When a pool cleaner is lifted out, its water leaves through five 12 mm square windows in a flat underside, set in a row at 13.6 mm pitch; while it runs, 0.043 bar of suction inside must keep them shut. We need the closure, 40,000 a year, for chlorinated water. Measured from the line through two 2.9 mm screws, 58 mm apart and centred on the row, the windows' centres lie 11.5 mm away. A frame on the same screws presses from below with a 0.65 mm deep seat, and leaves an opening from 3.8 to 20.2 mm from that line, 71.4 mm long. About 30 mm of water must be enough to open it.

Thirty millimetres of water press with 300 Pa, only 0.2 N over the five windows. A hinged lid would need pivots that grit can jam, so I let a rubber sheet bend. EPDM stands chlorinated water and is die-cut flat.

At 0.8 mm thick and about 5 MPa stiffness, the free edge drops some 5 mm under that load; a 1.5 mm sheet would move less than 1 mm. Suction pulls the sheet flat against the windows.

The piece is 24.2 x 69.4 mm. It laps the windows by 1.7 mm at the free edge and 1.5 mm at the ends, yet clears the frame's opening. Two 3.2 mm holes take the screws. The frame's 0.65 mm seat squeezes the sheet by 0.15 mm, which holds it along its whole root.

The part in CadQuery (millimetres):

```python
"""Drain flap."""

import cadquery as cq

PASS = 3.2
DRAIN_X0 = 66
GRILLE_X = 83.5
GRILLE_L = 12
GRILLE_W = 12
GRILLE_SLOTS = 5
GRILLE_PITCH = 13.6
DRAIN_SCREW_X = 72
DRAIN_SCREW_Y = 29
DRAIN_FLAP_T = 0.8
ENDS = (1, -1)
GRILLE_SPAN = (GRILLE_SLOTS - 1) * GRILLE_PITCH + GRILLE_W


def make_drain_flap():
    """Shut by the pump's suction; the water bends it open when the robot is lifted out.

    x counts from the robot's middle, so the line through the screws lies at x = 72; the frame presses on the face at z = 0."""
    heel, tip = DRAIN_X0 + 1, GRILLE_X + GRILLE_L / 2 + 1.7
    return (
        cq.Workplane("XY")
        .center((heel + tip) / 2, 0)
        .rect(tip - heel, GRILLE_SPAN + 3)
        .extrude(DRAIN_FLAP_T)
        .edges("|Z")
        .fillet(1)
        .cut(
            cq.Workplane("XY")
            .pushPoints([(DRAIN_SCREW_X, s * DRAIN_SCREW_Y) for s in ENDS])
            .circle(PASS / 2)
            .extrude(DRAIN_FLAP_T)
        )
    )


result = make_drain_flap()
```
